Hinge pin for a suspension rocker on a rental warehouse robot, four to a machine, 2,000 a year.

- It passes through two steel cheeks, each 4.76 mm thick with a 12 mm H7 eye, 102.8 mm apart inside and 112.3 mm outside.
- Between them the rocker turns on two bronze bushes of 12 mm bore, each 12 mm long. The middle of each bush is 8.8 mm from the middle of its cheek.
- Peak load is 2,750 N across the pin, shared by both bushes. The rocker moves a few degrees, many times a day, with no greasing.
- There are 24 mm free beyond each cheek. The pin goes in from the outer side, and a technician must be able to remove it with hand tools.

Wear matters more than strength here. Each bush passes 1,375 N at 8.8 mm from its cheek, so the pin sees 12,100 N mm on 168 mm³, only 72 MPa. But it rocks over the same few degrees without grease, so the surface has to be hard and smooth.

It is turned from 42CrMo4 bar, induction hardened to 54 HRC and ground to 11.97 mm, an f7 running fit in the 12 mm bores.

A head of 16 mm diameter and 3 mm thickness stops it against the outer cheek. At the other end a groove, 9 mm in diameter and 1.15 mm wide, takes a DIN 6799 clip that comes off with pliers. The groove starts 0.7 mm beyond the inner cheek, so the clip always goes on. Another 4 mm of pin backs the clip, with a 1 mm chamfer to find the bushes. Under the head it is 118.2 mm long and stays within the free space.

CAD program (CadQuery, mm):

```python
"""Pivot pin. Ground to f7, with a groove for a DIN 6799 clip; the head bears on z = 0."""

import cadquery as cq

CLEVIS_T = 4.76
ARM_L = 225
ARM_W = 35
ARM_X1 = 202
PIN_D, PIN_PLAY, PIN_HEAD, PIN_GROOVE, PIN_END_PLAY, PIN_TIP = 12, 0.03, (16, 3), (9, 1.15), 0.7, 4
BUSH_FLANGE = (22, 2)
ARM_FLOAT = 0.4
CASTER_AT = (216, 300)
ARM_X = ARM_X1 - ARM_W / 2
ARM_CASTER = (CASTER_AT[0] - ARM_X, ARM_L - CASTER_AT[1])
ARM_HUB = ARM_W + 2 * ARM_CASTER[0]
CLEVIS_IN = ARM_HUB + 2 * (BUSH_FLANGE[1] + ARM_FLOAT)
CLEVIS_OUT = CLEVIS_IN + 2 * CLEVIS_T


def turned(profile):
    """A round piece, its half section (radius, z) revolved about z."""
    return cq.Workplane("XZ").polyline(profile).close().revolve(360, (0, 0), (0, 1))


r, head, high = (PIN_D - PIN_PLAY) / 2, PIN_HEAD[0] / 2, PIN_HEAD[1]
groove, tip = -CLEVIS_OUT - PIN_END_PLAY, -CLEVIS_OUT - PIN_END_PLAY - PIN_GROOVE[1] - PIN_TIP
pin = turned([(0, high), (head - 0.5, high), (head, high - 0.5), (head, 0), (r, 0), (r, groove), (PIN_GROOVE[0] / 2, groove), (PIN_GROOVE[0] / 2, groove - PIN_GROOVE[1]),
              (r, groove - PIN_GROOVE[1]), (r, tip + 1), (r - 1, tip), (0, tip)])

result = pin
```
